The last gear of a waterproof servo turns the horn at up to 0.28 N m (at stall in fresh grease), seal drag included, 95 degrees each way. From the lower bearing's underside, it runs in bearings of 4 x 7 x 2 mm at 0 and 6 x 10 x 2.5 mm at 10.5 mm, with an O-ring of 6 mm bore near 14 mm. A steel pinion of 12 teeth, module 0.4, shift +0.5, at 8.4 mm centres drives it 2.5 to 1 from 5.25 mm up; other wheels on that axis reach 5.81 mm out at 2.35 to 3.35 mm and 4.97 mm out above 8.4 mm. Case walls stand 12.7 mm apart. It must hold a horn stub (4.19 mm shank, knurled 3.82 mm end) at the top, a 1.2 mm stop pin 4.4 mm off the axis, and a sensor's plastic blade, 1.64 x 2 mm, reaching 2 mm up from below. We need 30,000 a year.

Apart from the spline, everything that must agree in angle or run true is in one piece of brass: journals, teeth, stop pin hole and sensor socket. The outside is turned in one holding and the teeth are hobbed on the journals.

The 30 teeth make it 12.4 mm across, and the 2.8 mm face carries 280 / 6 = 47 N, or 50 N with the mesh's losses. A 4.6 mm neck and a 6.5 mm hub clear the neighbouring wheels and form the shoulders for the bearings. The hub stops 0.2 mm short of the upper bearing as end float.

The stub's bore is 4.2 mm inside the journal and narrows to 3.8 mm below it, so the press fit grips in the thick hub. The bore is blind. About 1 mm of brass separates it from the sensor's hole, and water has no way through.

The socket is broached 1.6 mm wide, which pinches the 1.64 mm blade without play. Its drilled hole runs deeper, for the broach's chips. The stop pin's hole lies under a tooth, where the rim is thickest.

The part in CadQuery (millimetres):

```python
"""Output wheel."""

from math import acos, cos, pi, radians, sin, tan
import cadquery as cq

TOP_SEAM = 16
BOSS_Z = 28.9
LEAD_IN = 0.3
DECK_TOP = TOP_SEAM
PRESSURE_ANGLE = 20


class Gear:
    def __init__(self, module, teeth, shift, backlash):
        self.module = module
        self.teeth = teeth
        self.shift = shift
        self.backlash = backlash

    @property
    def tip_r(self):
        return self.module * (self.teeth / 2 + 1 + self.shift)

    @property
    def root_r(self):
        return self.module * (self.teeth / 2 - 1.25 + self.shift)


def stage(module, pinion, wheel, shift, backlash):
    """A pinion, its wheel and their centre distance; the wheel's teeth give the backlash."""
    return Gear(module, pinion, shift, 0), Gear(module, wheel, -shift, backlash), module * (pinion + wheel) / 2


_, WHEEL_4, _ = stage(0.4, 12, 30, 0.5, 0.04)
GEAR_GAP = 0.2
BREAK = 0.1
LEVEL_GAP = 0.35
THRUST_H = 0.2
TOP_THRUST_H = 0.1
WHEEL_1_T, WHEEL_2_T, WHEEL_3_T, WHEEL_4_T = 1, 1.2, 1.8, 2.8
WHEEL_1_Z = DECK_TOP + THRUST_H
WHEEL_2_Z = WHEEL_1_Z + WHEEL_1_T + LEVEL_GAP
WHEEL_4_Z = WHEEL_2_Z + WHEEL_2_T + LEVEL_GAP
WHEEL_3_Z = WHEEL_4_Z + WHEEL_4_T + LEVEL_GAP
GEARS_TOP = WHEEL_3_Z + WHEEL_3_T + TOP_THRUST_H
STOP_R = 4.4
STOP_D = 1.2
SPLINE_BREAK = 0.15
TOP_BEARING = (6, 10, 2.5)
LOW_BEARING = (4, 7, 2)  # MR74
LOW_BEARING_Z = WHEEL_1_Z - LEVEL_GAP - LOW_BEARING[2]  # it can lift with the output, and the first wheel passes over it
NECK_D, HUB_D = 4.6, 6.5  # the shoulders over the lower inner ring and under the upper one
SHANK_D = 4.2
SHANK_L = 4.5
GRIP_D = 3.8
GRIP_DRILL_L = 8.7
SOCKET_W, SOCKET_L, SOCKET_DEPTH, SOCKET_DRILL_L, SOCKET_MOUTH = 1.6, 2.05, 2.2, 4.4, 2.2
DRILL_POINT = 0.182  # of a 140 degree drill, as a share of its diameter


def tooth_gaps(gear, low, high):
    """The involute gaps of a spur gear with a tooth on +X."""
    angle = radians(PRESSURE_ANGLE)
    base_r = gear.module * gear.teeth / 2 * cos(angle)
    half_tooth = (pi / 2 + 2 * gear.shift * tan(angle) - gear.backlash / gear.module) / gear.teeth + tan(angle) - angle

    def flank(r, side, out=1):
        roll = acos(min(base_r / r, 1))
        turn = side * (pi / gear.teeth - half_tooth + tan(roll) - roll)
        return out * r * cos(turn), out * r * sin(turn)

    start_r, end_r = max(base_r, gear.root_r), gear.tip_r + 0.02 * gear.module
    mid_r = (start_r + end_r) / 2
    gap = cq.Workplane("XY").moveTo(*flank(gear.root_r, 1))
    if start_r > gear.root_r:
        gap = gap.lineTo(*flank(start_r, 1))
    gap = (
        gap.threePointArc(flank(mid_r, 1), flank(end_r, 1))
        .lineTo(*flank(end_r, 1, 1.15))
        .lineTo(*flank(end_r, -1, 1.15))
        .lineTo(*flank(end_r, -1))
        .threePointArc(flank(mid_r, -1), flank(start_r, -1))
    )
    if start_r > gear.root_r:
        gap = gap.lineTo(*flank(gear.root_r, -1))
    gap = gap.threePointArc((gear.root_r, 0), flank(gear.root_r, 1)).close().extrude(high - low).val()
    return (
        cq.Workplane("XY", origin=(0, 0, low))
        .polarArray(0, 180 / gear.teeth, 360, gear.teeth)
        .eachpoint(lambda loc: gap.moved(loc), useLocalCoordinates=True)
    )


def rim(gear, low, high):
    return [(gear.tip_r - BREAK, low), (gear.tip_r, low + BREAK), (gear.tip_r, high - BREAK), (gear.tip_r - BREAK, high)]


OUTPUT_L, TEETH_4 = BOSS_Z - LOW_BEARING_Z, (WHEEL_4_Z - LOW_BEARING_Z, WHEEL_4_Z + WHEEL_4_T - LOW_BEARING_Z)
FOOT_STEPS = [(LOW_BEARING[0] / 2 - BREAK, 0), (LOW_BEARING[0] / 2, LEAD_IN), (LOW_BEARING[0] / 2, LOW_BEARING[2]), (NECK_D / 2, LOW_BEARING[2]), (NECK_D / 2, TEETH_4[0])]
HUB_STEPS = [(HUB_D / 2, TEETH_4[1]), (HUB_D / 2, GEARS_TOP - LOW_BEARING_Z), (TOP_BEARING[0] / 2, GEARS_TOP - LOW_BEARING_Z), (TOP_BEARING[0] / 2, OUTPUT_L - LEAD_IN), (TOP_BEARING[0] / 2 - SPLINE_BREAK, OUTPUT_L)]

# The bore for the spline's shank is blind, so that water has no way through. The socket's hole has a lead-in, and room for 1.6 times the broach's chips.
grip_z, shank_z = OUTPUT_L - GRIP_DRILL_L, OUTPUT_L - SHANK_L - LEAD_IN
shank_bore = [(SHANK_D / 2 + GEAR_GAP, OUTPUT_L), (SHANK_D / 2, OUTPUT_L - GEAR_GAP), (SHANK_D / 2, shank_z), (GRIP_D / 2, shank_z), (GRIP_D / 2, grip_z), (0, grip_z - DRILL_POINT * GRIP_D)]
chip_hole = [(0, SOCKET_DRILL_L + DRILL_POINT * SOCKET_W), (SOCKET_W / 2, SOCKET_DRILL_L), (SOCKET_W / 2, (SOCKET_MOUTH - SOCKET_W) / 2), (SOCKET_MOUTH / 2, 0)]
stop_hole = cq.Workplane("XY").moveTo(-STOP_R, 0).circle(STOP_D / 2).extrude(OUTPUT_L)
socket = cq.Workplane("XY").box(SOCKET_L, SOCKET_W, SOCKET_DEPTH, centered=(True, True, False))  # socket for the potentiometer's blade
wheel = (
    cq.Workplane("XZ")
    .polyline([*chip_hole, *FOOT_STEPS, *rim(WHEEL_4, *TEETH_4), *HUB_STEPS, *shank_bore])
    .close()
    .revolve(360, (0, 0, 0), (0, 1, 0))
    .cut(tooth_gaps(WHEEL_4, *TEETH_4))
    .cut(stop_hole)
    .cut(socket)
)

result = wheel
```
